In a vacuum tank for dirty water, air has to come in and go out through the floor without letting the water follow. Two pipes do this, and one design should serve both. The tank is HDPE; its floor is 9 mm thick, and the floor's underside is the datum. Water stands up to 94 above it.

The outgoing pipe starts at the datum, over the fan. The incoming one must stick out 25 below for a rubber elbow. A float shut-off that needs 20 mm of height, and a strainer basket, push onto the tops; like the elbow, their collars suit a 50 mm pipe. The lid is 173 up. Air arrives through a 38 mm hose at up to 16 kPa of suction. We use 600 a year.

Stock 50 mm HDPE pipe already fits the three rubber collars and welds to the tank's own material, so the only work is a saw cut. The 4 mm wall as drawn isn't a stock size, though: the nearest are 3.7 and 4.6. The wall must be changed to 4.6 mm (SDR 11) before the pipe is ordered. The bore is then 40.8 mm instead of the 42 drawn, which is still wider than the 38 mm hose and doesn't throttle it.

One length has to suit two heights. At 140 mm, the outgoing pipe ends 46 above the highest water, and its float shut-off reaches 160, under the lid at 173. The incoming pipe is set 25 lower for the elbow and still ends 21 above the water. That smaller margin is acceptable there, because what slops over runs back toward the hose and not into the fan.

Both ends are square and plain. Each pipe is pushed through a 50 mm hole in the floor and hot-gas welded round it, so the joint holds water and vacuum without a seal.

The model, in CadQuery:

```python
"""Standpipe."""

import cadquery as cq

PIPE_D = 50
PIPE_WALL = 4
PIPE_L = 140

result = (
    cq.Workplane("XY")
    .circle(PIPE_D / 2)
    .circle(PIPE_D / 2 - PIPE_WALL)
    .extrude(PIPE_L)
)
```
